- Cover the ring of drive screws in a robot arm's shoulder hub, so that dust and spatter don't fill their heads. Depths are from the floor of the dish they sit in.
- Dish: a smooth oval, 153 mm high and about 140 mm wide at its floor, with walls that open slightly outward. From the hub centre it reaches 75 mm up and 78 mm down. Under it the hub's rim is cut down to let a screwdriver in: to 2 mm above the floor as far as 83 mm from the hub centre, and to 4.5 mm beyond.
- Machined recess in the floor: 132 mm across, 1.5 mm deep.
- Twelve screw holes, 21 mm wide, on a 112 mm circle; the first is 15° from the horizontal.
- Centre hole: 40 mm down to 16 mm deep, then 56 mm wide behind.
- Fitters remove the cover from outside to check the screws, with a screwdriver at most.
- The visible face matches ivory paint. 400 a year.

The centre hole widens behind a ledge, which invites a snap fit and saves any screws. I mould the cap in ivory ABS, so the face needs no paint. At 400 a year the tool must stay simple, and it has just two slides, for the undercuts.

A hollow spigot is slit crosswise into four prongs. Their barbs measure 41 mm over the 40 mm hole, and catch behind the ledge on 45° ramps, so a firm pull releases them.

The plate is 3 mm thick in the middle, thins toward both sides as draft for the slides, and follows the oval 1.2 mm inside its edge. It stands at least 1 mm off the cast floor, which needn't be flat. Instead, a cross of ribs rests in the machined recess. The ribs run at 0° and 90°, between the screw holes, and taper from 2.2 to 1 mm. A 10 mm notch at the bottom edge takes the screwdriver.

The part in CadQuery (millimetres):

```python
"""Shoulder cap. z = 0 is the plate's underside, 1 mm outside the dish floor; z points out of the hub, and y up."""

import cadquery as cq


def both_sides(half):
    """An outline from its right half."""
    return [*half, *[(-x, y) for x, y in half[::-1] if x]]


LINK_HUB_R = 91
LOWER_DISH = [(0, -78), (45, -64), (68, -25), (68, 22), (45, 61), (0, 75)]
CAP_BORE = 40
CAP_LEDGE = 16
CAP_SPIGOT = 22
CAP_SLIT = 16
CAP_THICKNESS = 3
CAP_SEATS, CAP_SEAT_DEPTH, CAP_LIFT, CAP_FLATS, CAP_RIB = (132, 112), 1.5, 1, 34, (2.2, 1)
CAP_NOTCH = (10, 4)
CAP_SLIT_SIDE = [(CAP_SLIT / 2, 0), (CAP_SLIT / 2 + 0.4, -CAP_SPIGOT)]


def dish(half, margin=0):
    """A smooth outline from its right half, which starts at the bottom."""
    points = inset(both_sides(half), margin)[:len(half)]
    return cq.Workplane("XY").spline(points, tangents=[(1, 0), (-1, 0)], scale=False).mirrorY()


def inset(points, distance):
    """The points of a smooth counterclockwise curve, moved inward."""
    moved = []
    for k, (x, y) in enumerate(points):
        before, after = points[k - 1], points[(k + 1) % len(points)]
        way = (cq.Vector(x - before[0], y - before[1]).normalized() + cq.Vector(after[0] - x, after[1] - y).normalized()).normalized()
        moved.append((x - distance * way.y, y + distance * way.x))
    return moved


def spun(points):
    """A solid of revolution about z, from radii and stations."""
    return cq.Workplane("XZ").polyline(points).close().revolve(360, (0, 0, 0), (0, 1, 0))


def cap_hollow():
    return spun([(0, 0), (CAP_BORE / 2 - 2.1, 0), (CAP_BORE / 2 - 1.7, -CAP_SPIGOT), (0, -CAP_SPIGOT)])


half = LOWER_DISH
seat_d = CAP_SEATS[0]

r, ledge, tip, reach = CAP_BORE / 2 - 0.2, -CAP_LIFT - CAP_LEDGE, -CAP_SPIGOT, seat_d / 2 - 1
spigot = spun(
    [(0, 1), (r, 1), (r, ledge + 0.2), (r + 0.7, ledge - 0.5), (r + 0.7, ledge - 1.5), (r - 0.4, tip), (0, tip)]
).intersect(cq.Workplane("XY", origin=(0, 0, tip)).rect(CAP_FLATS, CAP_FLATS).extrude(1 - tip))

# A plate with draft on its underside, along the mould's slides
cap = dish(half, margin=1.2).extrude(CAP_THICKNESS)
for i in (-1, 1):
    cap = cap.cut(
        cq.Workplane("XZ")
        .polyline([(i * CAP_SLIT / 2, 0), (i * LINK_HUB_R, 0), (i * LINK_HUB_R, 1.5)])
        .close()
        .extrude(LINK_HUB_R, both=True)
    )

# A notch to pry it off by
cap = cap.cut(
    cq.Workplane("XY", origin=(*half[0], 0))
    .rect(CAP_NOTCH[0], 2 * CAP_NOTCH[1])
    .extrude(CAP_THICKNESS)
    .edges("|Z")
    .fillet(2)
)

# A slit spigot, whose barbs catch behind the ledge on ramps of 45 degrees
cap = cap.union(spigot).cut(cap_hollow())
slit = cq.Workplane("XZ").polyline(both_sides(CAP_SLIT_SIDE)).close().extrude(CAP_BORE, both=True)
for turn in (0, 90):
    cap = cap.cut(slit.rotate((0, 0, 0), (0, 0, 1), turn))

# A cross of ribs rests on the machined seat, out to the rim
root, end = (width / 2 for width in CAP_RIB)
rib = (
    cq.Workplane("XY", origin=(0, 0, 2))
    .polyline(both_sides([(0, -root), (reach, -end), (reach, end), (0, root)]))
    .close()
    .extrude(-2 - CAP_LIFT - CAP_SEAT_DEPTH)
)
for turn in (0, 90):
    cap = cap.union(rib.rotate((0, 0, 0), (0, 0, 1), turn))

result = cap
```
